Loose wires share a housing with a brake armature and shaft that turn at 12,000 rpm. Keep them apart, and give two cable sockets a fixed place. Datum: rear face of the brake's field body, on the shaft axis; rearward is positive.

- Field body: 38 mm diameter, free for 5 mm ahead of the datum.
- Turning parts: 35 diameter up to 3.2; 30 up to 7.2; 17 up to 12.2; then a shaft of 10 up to 13.7 and of 9.5 beyond.
- Rear end: enter a 14.6 hole in a wall whose front face is at 41.8.
- Sockets, 9 long, start at 20.3, centred 14.3 from the axis: one 10 wide and 7 deep at 270 degrees, one 6 x 4.5 at 90 degrees. Wires reach them from outside; plugs are pushed on from the rear.
- Other wires pass outside radius 21.5.
- Insulating and flame-retardant; 5,000 a year.

One moulding can cover the whole turning length: a cup over the armature that runs on as a tube. Glass-filled flame-retardant PBT insulates and is stiff at a 1.1 wall.

The cup slips 5 mm over the field body and stops on a 0.5 ledge, which sets its depth. Inside it clears the armature by about 1 mm, and its rim stays at radius 20.3, inside the passing wires.

The tube narrows from 20.4 to 11.8 inside, so it leaves more than 1 mm round hub and shaft and lets a single core draw out through the mouth. Its end is 14 across and reaches 1.5 past the wall's front face, so no wire can slip in between.

Each socket stands between two grooved fins on the cup's roof. It slides in from the rear down to a ledge, which takes the push of the plug. The fins are open toward the outside for the wires. Both fits are loose, so adhesive holds the sockets in the fins and the cup on the field body.

The fins' outer upright edges are rounded to 1 mm. Left sharp, those of the wider socket would stand 0.18 past the cup's side, an undercut that would lock the part in its mould; rounded, they stay 0.08 inside it.

The part in CadQuery (millimetres):

```python
"""Armature guard. Keeps the leads off all that turns between the brake and the wall behind it, and carries both sockets; its ledge, z = 0, lies on the field body."""

from math import radians, tan
import cadquery as cq

LEAD_IN = 0.3
FRONT_SHIELD_L, REAR_SHIELD_L, PLATE_T = 19.2, 14.5, 3
SHEET_T, LAMINATIONS = 0.5, 111
END_LAMINATION_T = 2
ACTIVE_L = LAMINATIONS * SHEET_T
ACTIVE_Z = FRONT_SHIELD_L + END_LAMINATION_T
ACTIVE_END = ACTIVE_Z + ACTIVE_L
REAR_SHIELD_Z = ACTIVE_END + END_LAMINATION_T
PLATE_Z = REAR_SHIELD_Z + REAR_SHIELD_L
BRAKE_Z = PLATE_Z + PLATE_T
DRAFT = 1
CORE_DRAFT = 2
BRAKE_D = 38
FIELD_L = 22
GUARD_Z = BRAKE_Z + FIELD_L
GUARD_PLAY, GUARD_WALL, GUARD_LEDGE, GUARD_SEAT_L, GUARD_L = 0.2, 1.1, 0.5, 5, 9.5
GUARD_TUBE_D, GUARD_TUBE_END, GUARD_BLEND = (20.4, 11.8), 161.5, 0.5  # inside, at the hub and in the wall's hole
POWER_LINK, SENSOR_LINK = (10, 7, 8), (6, 4.5, 5)  # width, depth and the height of the plug's head
POWER_LINK_ANGLE = 270
SENSOR_LINK_ANGLE = 90
LINK_R = 14.3
LINK_Z = 138.5
LINK_PLAY = 0.1
CRADLE_L, CRADLE_LEDGE, CRADLE_R = 7, 0.8, 1  # the rounding keeps the fins inside the cup's side, so that the mould opens


def slope(length, angle):
    return length * tan(radians(angle))


def guard_room():
    """What the guard covers: the end of the field body, the armature with its hub, and the shaft."""
    seat_r, roof = (BRAKE_D + GUARD_PLAY) / 2, GUARD_L - GUARD_WALL
    mouth_r, room_r, top = seat_r + slope(GUARD_SEAT_L, DRAFT), seat_r - GUARD_LEDGE, GUARD_TUBE_END - GUARD_Z
    return (
        cq.Workplane("XZ")
        .polyline([
            (0, -GUARD_SEAT_L), (mouth_r + LEAD_IN, -GUARD_SEAT_L), (mouth_r, LEAD_IN - GUARD_SEAT_L), (seat_r, 0), (room_r, 0),
            (room_r - slope(roof, DRAFT), roof), (GUARD_TUBE_D[0] / 2, roof), (GUARD_TUBE_D[1] / 2, top), (0, top),
        ])
        .close()
        .revolve(360, (0, 0, 0), (0, 1, 0))
        .edges("%CIRCLE").edges(">>Z[-2]")
        .fillet(GUARD_BLEND)
    )


def cradle(width, depth):
    """Two grooved fins on X; a socket slides down between them to a ledge, and its leads come in from outside."""
    ledge, reach = LINK_Z - GUARD_Z, LINK_R + depth / 2 + GUARD_WALL
    thickness = CRADLE_LEDGE + GUARD_WALL + slope(ledge + CRADLE_L - GUARD_L, DRAFT)
    fin_y = (width - 2 * CRADLE_LEDGE + thickness) / 2
    feet = (
        cq.Sketch()
        .push([(reach / 2, -fin_y), (reach / 2, fin_y)])
        .rect(reach, thickness)
        .reset()
        .vertices(">X and (>Y or <Y)")
        .fillet(CRADLE_R)
    )
    fins = (
        cq.Workplane("XY", origin=(0, 0, GUARD_L))
        .placeSketch(feet)
        .extrude(ledge + CRADLE_L - GUARD_L, taper=DRAFT / 2)
    )
    socket = (
        cq.Workplane("XY", origin=(LINK_R, 0, ledge))
        .rect(depth + LINK_PLAY / 2, width + LINK_PLAY / 2)
        .extrude(CRADLE_L, taper=-DRAFT / 2)
    )
    return fins.cut(socket)


rim_r, top = (BRAKE_D + GUARD_PLAY) / 2 + slope(GUARD_SEAT_L, DRAFT) + GUARD_WALL, GUARD_TUBE_END - GUARD_Z
guard = (
    cq.Workplane("XZ")
    .polyline([
        (0, -GUARD_SEAT_L), (rim_r, -GUARD_SEAT_L), (rim_r - slope(GUARD_SEAT_L + GUARD_L, CORE_DRAFT), GUARD_L),
        (GUARD_TUBE_D[0] / 2 + GUARD_WALL, GUARD_L), (GUARD_TUBE_D[1] / 2 + GUARD_WALL, top), (0, top),
    ])
    .close()
    .revolve(360, (0, 0, 0), (0, 1, 0))
    .edges("%CIRCLE").edges(">>Z[-2]").edges(cq.selectors.RadiusNthSelector(0))
    .fillet(GUARD_BLEND)
)
for (width, depth, _), angle in ((POWER_LINK, POWER_LINK_ANGLE), (SENSOR_LINK, SENSOR_LINK_ANGLE)):
    guard = guard.union(cradle(width, depth).rotate((0, 0, 0), (0, 0, 1), angle))

result = guard.cut(guard_room())
```
